The part is the horizontal beam of a hold-down clamp. It slides through a block on the post and carries a nut boss for the pressing spindle. Zero is the spindle's axis at the beam's mid-height; x points away from the post.

- Nut boss: its neck ends in an arc through (x, z) = (-15.5, 10), (-17.5, -2) and (-15.5, -14). It is 9 to 11 mm thick there and stays on for life.
- Block: 46 mm wide, with a passage 28.2 mm high and 11.4 mm thick with R3 corners. It bears 20 mm either side of the post's axis.
- The post's axis lies between 38 and 189 mm from the spindle's.
- Load: 5,500 N upward at zero.
- The tail enters the block first, by hand.
- Spatter and dust, no grease; 3,000 a year.

At full reach the beam bends most at the block's near bearing: 5,500 × (189 - 20) mm = 930 N m. A drawn rail of 42CrMo4, 28 × 11 mm with a 9 mm web, has 1,290 mm³ and so sees about 720 MPa. Tempered to 44 HRC it yields near 1,340.

The rail is sawn, and one end is milled to a hollow arc in which the boss's neck nests and locates itself. Two 45 degree bevels leave a 2 mm land between them, so that the weld goes right through. Welding is done with preheat, and hardening and tempering follow it, so the heat-affected steel is restored. The coat is zinc flake, which brings no hydrogen.

The tail ends 224 mm from the spindle's axis. At full reach it still stands 12 mm beyond the block's far face, so both bearings stay fully covered. A 0.8 mm chamfer helps it into the passage.

The part in OpenSCAD (millimetres):

```openscad
// Arm.

$fn = 96;
eps = 0.01;

RAIL_W = 28;
RAIL_T = 11;
RAIL_R = 3;
WEB_W = 12;
LEDGE_W = 17.5;
WEB_T = 9;
LEDGE_T = 10;
STEP_ANGLE = 50;
ARM_L = 224;
TAIL_CHAMFER = 0.8;
SEAM = [[-15.5, 10], [-17.5, -2], [-15.5, -RAIL_W / 2]];  // arc in which the neck nests in the rail
NOSE_X = -20;
WELD_ROOT = 2;  // land between the rail's two 45 degree weld bevels; their beads are left off

// The seam's chord is upright, with the middle point at its deepest
seam_sag = SEAM[0][0] - SEAM[1][0];
seam_half = (SEAM[0][1] - SEAM[2][1]) / 2;
seam_radius = (seam_half * seam_half + seam_sag * seam_sag) / (2 * seam_sag);
seam_center = [SEAM[1][0] + seam_radius, SEAM[1][1]];

module rail_section() {
    difference() {
        offset(r = RAIL_R)
            square([RAIL_W - 2 * RAIL_R, RAIL_T - 2 * RAIL_R], center = true);
        for (step = [[LEDGE_W, LEDGE_T], [WEB_W, WEB_T]]) {
            width = step[0];
            thickness = step[1];
            top = RAIL_T / 2 + eps;
            mouth = width + (2 * top - thickness) / tan(STEP_ANGLE);
            for (a = [0, 180])
                rotate(a)
                    polygon([[-width / 2, thickness / 2], [width / 2, thickness / 2],
                             [mouth / 2, top], [-mouth / 2, top]]);
        }
    }
}

// Block with a chamfered tail, its sides just clear of the rail
module tail_envelope() {
    hull()
        for (inset = [TAIL_CHAMFER, -eps])
            translate([-ARM_L + TAIL_CHAMFER - inset, -RAIL_T / 2 + inset, -RAIL_W / 2 + inset])
                cube([ARM_L, RAIL_T - 2 * inset, RAIL_W - 2 * inset]);
}

// Round seam with a weld bevel on either side of the root land
module seam_cutter() {
    root = WELD_ROOT / 2;
    end = root + RAIL_T;
    translate([seam_center[0], 0, seam_center[1]])
        rotate([90, 0, 0])
            rotate_extrude($fn = 360)
                polygon([[0, -end], [seam_radius + RAIL_T, -end], [seam_radius, -root],
                         [seam_radius, root], [seam_radius + RAIL_T, end], [0, end]]);
}

module nose_cutter() {
    rotate([90, 0, 0])
        linear_extrude(height = 2 * RAIL_T, center = true)
            polygon([SEAM[0], [0, SEAM[0][1]], [0, RAIL_W / 2 + 1],
                     [NOSE_X, RAIL_W / 2 + 1], [NOSE_X, RAIL_W / 2]]);
}

difference() {
    intersection() {
        tail_envelope();
        translate([-ARM_L - eps, 0, 0])
            rotate([90, 0, 90])
                linear_extrude(height = ARM_L + eps)
                    rotate(90)
                        rail_section();
    }
    seam_cutter();
    nose_cutter();
}
```
